This part is the chassis of a 4 kg bench centrifuge and must keep it steady while a 131 mm rotor turns at 15,000 rpm on rubber mounts. Datum: x right, y rearward from the centreline, in mm; the rotor axis is at (0, 9).
- M4 threads: feet (±53.5, -59), (±53.5, 54); motor mounts (0, -26), (±30.3, 26.5); guard pillars (±56, -15), (±56, 33); hinge (±20, 80); cable clips (±55, 19).
- M3 threads: brake resistor (-44.2, -40.1), (-25.9, -59.9), which sheds its heat here.
- Screws from below: 2.9 mm for the housing at (21, -89), (-72, -25), (±70, 40); M3 for a solenoid at (8.7, -51.5), (28.7, -51.5); M4 for the lock at (66, -37), (53, -37), with room to align it.
- Up to 7 L/s of cooling air enters below the motor.
- The housing's floor above is an oval 185 x 214, centred at y -4; stay inside it.
- Complete unit under 5 kg.

Weight low down is useful here, so one piece serves as chassis and ballast: S235 plate, 6 mm thick, 1.1 kg. The thickness also gives an M4 thread more than eight turns, so most parts screw straight in without nuts. Twice the thickness would bring the unit to about 5.1 kg, over its limit.

The outline is an oval of 170 x 194 mm, which stays hidden under the housing. Laser cutting makes the outline and the air slots in one pass. The holes are drilled, since they're narrower than the plate is thick or must be tapped. Powder coating protects the steel.

Four slots, 10 mm wide, lie across the motor's place between the threads. They open about 2,700 mm², so even the full 7 L/s passes at only 2.6 m/s. The lock's two holes are 5 mm for M4 screws, which lets the lock be lined up with its solenoid.

CAD program (OpenSCAD, mm):

```openscad
// Base plate.

$fn = 96;

BASE_T = 6;
BASE = [-1.5, 85, 97];  // y of the centre, radii of the ellipse
AXIS_Y = 9;  // the rotor's axis
SHELL_SCREWS = [[21, -89], [-72, -25], [-70, 40], [70, 40]];
FEET = [for (x = [-53.5, 53.5], y = [-59, 54]) [x, y]];
AIR_SLOT_W = 10;
AIR_SLOTS = [[-10, 90], [6, 110], [22, 38], [38, 38]];  // inlet under the motor: y, length
STEEL_T = 2;
HOOK_X = 59;
PAWL_X = HOOK_X + STEEL_T / 2;
PAWL_Y = -51.5;
LOCK_SCREWS = [[66, -37], [53, -37]];
SOLENOID_HOLES = 20;
PLUNGER_EYE = 31.3;
STROKE = 7;
LINK_X = PAWL_X - 3;
SOLENOID_X = LINK_X - PLUNGER_EYE - STROKE;
MOUNT_R = 35;
MOUNTS = [for (a = [0, 120, 240]) [MOUNT_R * sin(a), -MOUNT_R * cos(a)]];
POSTS = [for (x = [-56, 56], y = [-24, 24]) [x, y]];
POST_FEET = [[-20, 80], [20, 80]];
RESISTOR_AT = [-35, -50];
RESISTOR_HOLES = [[-9.15, 9.9], [9.15, -9.9]];
CLIPS = [[44, 19, 6], [-45, 19, 4]];  // x, y, diameter of the bundle

CLIP_SCREWS = [for (c = CLIPS) [c[0] + sign(c[0]) * (c[2] / 2 + 8), c[1]]];
RESISTOR_SCREWS = [for (p = RESISTOR_HOLES) RESISTOR_AT + p];
SOLENOID_SCREWS = [for (s = [-1, 1]) [SOLENOID_X + s * SOLENOID_HOLES / 2, PAWL_Y]];

// diameter, places
BASE_TAPPED = [
    [4, concat(FEET, POST_FEET, CLIP_SCREWS, [for (p = concat(MOUNTS, POSTS)) p + [0, AXIS_Y]])],
    [3, RESISTOR_SCREWS]
];
BASE_HOLES = [
    [3.4, concat(SHELL_SCREWS, SOLENOID_SCREWS)],
    [5, LOCK_SCREWS]  // those of the lock are wide, to line it up on the plunger
];

module slot(length, width) {
    hull()
        for (s = [-1, 1])
            translate([s * (length - width) / 2, 0])
                circle(d = width);
}

module base_outline() {
    difference() {
        translate([0, BASE[0]])
            scale([BASE[1], BASE[2]])
                circle(r = 1, $fn = 360);
        for (s = AIR_SLOTS)
            translate([0, s[0]])
                slot(s[1], AIR_SLOT_W);
    }
}

module plate() {
    linear_extrude(height = BASE_T)
        difference() {
            base_outline();
            for (holes = concat(BASE_TAPPED, BASE_HOLES), p = holes[1])
                translate(p)
                    circle(d = holes[0]);
        }
}

plate();
```
